Three of these a year join the legs of a table tripod to its hub, and let each leg swing from straight down to 29° outward. Taking the hinge axis as datum, the hub offers a slot 3.4 mm wide that also holds a spring washer squeezed to 0.4 mm, a 2 mm cross pin, 3.3 mm of room above the pin, and a lower face 3.5 mm below it; the hub's rim ends 5.6 mm outward of the pin at that face, and a cone inside the rim stops the leg's flank 3 mm from the leg's centre line. Below hangs a leg tube of 9.5 mm outside and 8.85 mm bore, whose sliding sections pump air as they move, and a loaded foot bends the joint with up to about 160 N mm.

I turn the knuckle from free-cutting brass bar, mill two flats to leave the tongue, cross-drill it and plate it.

The tongue is 3 mm thick, which leaves the washer its 0.4 mm. It is 6 mm wide with a 3 mm end radius, so it turns inside the 3.3 mm of room and its flank meets the stop at 29°. The pin hole is 2.05 mm, for a free hinge.

The neck is 6.5 mm long. With the leg spread, the hub's rim reaches 5.8 mm along the leg, so the flange clears it by 0.7 mm. The flange matches the tube's 9.5 mm. Below it a knurled spigot of 8.87 mm, 6 mm long, presses into the bore.

A 2 mm bore up the middle meets a 1.2 mm cross hole under the hinge. Without it, the closed leg would trap air and push its slides back out.

CAD program (FreeCAD, mm):

```python
"""Knuckle. Origin on the hinge pin, which lies along y."""

import math

import FreeCAD as App
import Part
from FreeCAD import Vector

top_d = 9.5
top_bore = 8.85
vent_d = 2
knuckle_r, knuckle_neck, knuckle_flange, knuckle_spigot, tongue = 3, 6.5, 1, 6, 3
breather_d, breather_z = 1.2, -4.8
pin_d = 2
pin_play = 0.05
press = 0.02  # the spigot's excess over the tube's bore, under its knurl
top_from = knuckle_neck + knuckle_flange


def cross_hole(d, z=0):
    """A cylinder along y, through the tongue."""
    return Part.makeCylinder(d / 2, 2 * tongue, Vector(0, -tongue, z), Vector(0, 1, 0))


spigot, end = (top_bore + press) / 2, -top_from - knuckle_spigot

# turned body
outline = [Vector(0, r, z) for r, z in [
    (knuckle_r, 0), (knuckle_r, -knuckle_neck), (top_d / 2, -knuckle_neck), (top_d / 2, -top_from),
    (spigot, -top_from), (spigot, end + 0.4), (spigot - 0.4, end), (0, end), (0, knuckle_r)]]
middle = knuckle_r * math.sqrt(0.5)
dome = Part.Arc(outline[-1], Vector(0, middle, middle), outline[0]).toShape()
sides = [Part.LineSegment(a, b).toShape() for a, b in zip(outline, outline[1:])]
profile = Part.Face(Part.Wire([dome] + sides))
knuckle = profile.revolve(Vector(0, 0, 0), Vector(0, 0, 1), 360)

# flats of the tongue
for y in (-tongue / 2 - 4, tongue / 2):
    knuckle = knuckle.cut(Part.makeBox(top_d, 4, 2 * knuckle_neck, Vector(-top_d / 2, y, -knuckle_neck)))

# vent with its drill point
vent_top = breather_z + 0.7
knuckle = knuckle.cut(Part.makeCylinder(vent_d / 2, vent_top - end, Vector(0, 0, end)))
knuckle = knuckle.cut(Part.makeCone(vent_d / 2, 0, 0.6, Vector(0, 0, vent_top)))

knuckle = knuckle.cut(cross_hole(pin_d + pin_play))
knuckle = knuckle.cut(cross_hole(breather_d, breather_z))  # lets the air out of the leg

result = knuckle.removeSplitter()
Part.show(result)
```
